- Joins a wafer polishing head's housing to the polisher's spindle and turns it.
- Datums: head axis, spindle face, one drive pin at 0°.
- Spindle: its band clamp grips a 111 mm disc with a 5 mm rim and a 15° tapered back. Two opposite 8 x 14 mm pins on a 69 mm circle stand 5 mm proud.
- Housing: a 70.4 mm boss, flush with the face, stands on a 99 mm shoulder 12 mm below. Its two notches, 10 mm in radius about the pins, have 2.2 mm corner radii.
- Six sleeves of 5.5 mm bore, on an 84 mm circle from 30°, bring 74 kPa air to the shoulder, inside O-rings.
- Loads: 1,430 N upward, plus 60 N m torque, or 750 N sideways and 53 N m tipping at the shoulder.
- Silica slurry of pH 3 to 11, rinse water, 60 °C.
- 400 a year.

The boss fills the middle, so this part is a ring with two inward lobes. Each lobe carries a pin and fits a boss notch, so torque still reaches the housing if the screwed joint slips. At 60 N m each pin takes 60 / 0.069 = 870 N, and the lobe leaves 5.9 mm of steel round its hole.

I choose 316L, passivated: it stands the slurry without a coating that the band clamp could rub through. The ring is turned, then its opening is milled with 0.1 mm of play round the boss. The 2.3 mm inside corners admit a 4 mm cutter.

The pin holes are 9 mm deep, so a pin pressed to the floor stands 5 mm proud. A 3 mm vent lets the trapped air out.

Six M5 screws come up through the sleeves. Their threads are blind, because a through hole would leak the sleeves' air.

The part in CadQuery (millimetres):

```python
"""Spindle flange. Z = 0 is the housing's shoulder, and the spindle face is at Z = 12; the brief's pin at 0° lies on +Y."""

from math import cos, radians, sin
import cadquery as cq


def polar(r, angle):
    return (r * cos(radians(angle)), r * sin(radians(angle)))


def circle(r, n, start=0):
    return [polar(r, start + 360 * k / n) for k in range(n)]


PITCH = {3: 0.5, 4: 0.7, 5: 0.8, 12: 1}
FLANGE_T = 12
FLANGE_R, BOSS_R, NOTCH_R, BOSS_CORNER, BOSS_PLAY, BOSS_CHAMFER = 55.5, 35.2, 10, 2.2, 0.1, 0.4
NECK_R, FLANGE_RIM, FLANGE_TAPER = 49.5, 5, 1.6  # a 15 degree back for the spindle's band clamp
PIN_HOLE = 7.98
PIN_L = 14
PIN_PROUD = 5
PIN_PILOT, PIN_UNREAMED, PIN_VENT = 7.75, 0.5, 3  # the pins are pressed down to the floor of their holes
PINS = circle(34.5, 2, 90)
FLANGE_SCREWS, FLANGE_THREAD = circle(42, 6), 8.4


def holes(body, points, d, z, depth):
    """Holes from height z: upward, or downward if the depth is negative."""
    return body.cut(cq.Workplane(origin=(0, 0, z)).pushPoints(points).circle(d / 2).extrude(depth))


def tapped(body, points, size, z, depth):
    body = holes(body, points, size, z, depth)
    return holes(body, points, size - PITCH[size], z, depth + 2 * PITCH[size] * depth / abs(depth))


def pin_holes(body, points, z, depth):
    body = holes(body, points, PIN_HOLE, z, PIN_UNREAMED - depth)
    return holes(body, points, PIN_PILOT, z, -depth)


def boss_outline(play=0):
    return (
        cq.Sketch()
        .circle(BOSS_R + play)
        .push(PINS)
        .circle(NOTCH_R - play, mode="s")
        .reset()
        .vertices(cq.selectors.BoxSelector((-NOTCH_R, -BOSS_R, -1), (NOTCH_R, BOSS_R, 1)))
        .fillet(BOSS_CORNER + play)
        .reset()
    )


FLANGE = [(20, 0), (NECK_R, 0), (NECK_R, FLANGE_T - FLANGE_RIM - FLANGE_TAPER), (FLANGE_R, FLANGE_T - FLANGE_RIM),
          (FLANGE_R, FLANGE_T), (20, FLANGE_T)]

# Mates with the polisher's own spindle face; its two lobes carry the pins and drive the housing's notched boss.
flange = (
    cq.Workplane("XZ")
    .polyline(FLANGE)
    .close()
    .revolve(360, (0, 0, 0), (0, 1, 0))
    .edges(cq.selectors.RadiusNthSelector(1))
    .edges(">Z")
    .fillet(1)
    .edges(cq.selectors.RadiusNthSelector(-1))
    .fillet(0.5)
)
flange = flange.cut(cq.Workplane().placeSketch(boss_outline(BOSS_PLAY)).extrude(FLANGE_T))
flange = flange.faces(">Z").edges().filter(lambda e: e.radius() < NECK_R).chamfer(BOSS_CHAMFER)
flange = pin_holes(flange, PINS, FLANGE_T, PIN_L - PIN_PROUD)
flange = holes(flange, PINS, PIN_VENT, 0, FLANGE_T)
flange = tapped(flange, FLANGE_SCREWS, 5, 0, FLANGE_THREAD)

result = flange
```
